Between two linear axes, back to back on a machine bridge, sits the member that ties them together; 40 are needed a year. The axes' bases are 100 mm high and must stand 70 mm apart. From the member's middle, each is held by M5 screws at 70 and 210 mm to both sides, 12 mm above and below mid-height. A plate underneath holds it with M6 screws at 180 and 220 mm to both sides, 20 mm either side of the centreline. On top, two cable chains each need two M4 threads, at 215 and 233 mm toward opposite ends and 24 mm off the centreline toward opposite sides. A tool on either axis pushes up with 69 N, 270 mm from the centreline, and should move by only hundredths of a millimetre.

The load is mainly twist: 69 N x 270 mm = 18.6 N m. A closed section answers that best, so I saw stock aluminium box, 70 x 100 x 6 mm, to 510 mm. That length takes in the outermost threads at 233 mm.

Its torsion constant is 4 x (64 x 94)² x 6 / 316 = 2.7 million mm⁴. Held at both ends, the box twists so little that the tool moves about 0.01 mm. An open channel with the same wall would let it move more than 1 mm.

The 6 mm wall also takes the M4, M5 and M6 threads directly, so no nuts have to be held inside the box. All holes are drilled and tapped from outside.

The part in OpenSCAD (millimetres):

```openscad
// Spine.

$fn = 96;
eps = 0.01;

half = 50;
mount_x = 12;
mount_m = 5;
mounts = [198, 338, 478, 618];
chain_lugs = [20, 38];
chain_y = -24;
chain_fixed = 195;
beam_end = 408;
spine = [510, 70];
spine_wall = 6;
spine_screws = [for (x = [-220, -180, 180, 220], s = [-1, 1]) [x, s * 20]];

length = spine[0];
w = spine[1];
h = 2 * half;
t = spine_wall;

// Holes into the face that looks out.
module holes(points, turn, d, depth) {
    for (p = points)
        translate(p) rotate(turn)
            translate([0, 0, -depth - eps])
                cylinder(d = d, h = depth + 2 * eps);
}

difference() {
    cube([length, w, h], center = true);
    cube([length + 2 * eps, w - 2 * t, h - 2 * t], center = true);

    holes([for (p = spine_screws) [p[0], p[1], -h / 2]], [180, 0, 0], 6, t);

    for (a = [0, 180])
        rotate(a) {
            holes([for (s = [-1, 1], y = mounts) [beam_end - y, -w / 2, s * mount_x]],
                  [90, 0, 0], mount_m, t);
            holes([for (x = chain_lugs) [chain_fixed + x, chain_y, h / 2]],
                  [0, 0, 0], 4, t);
        }
}
```
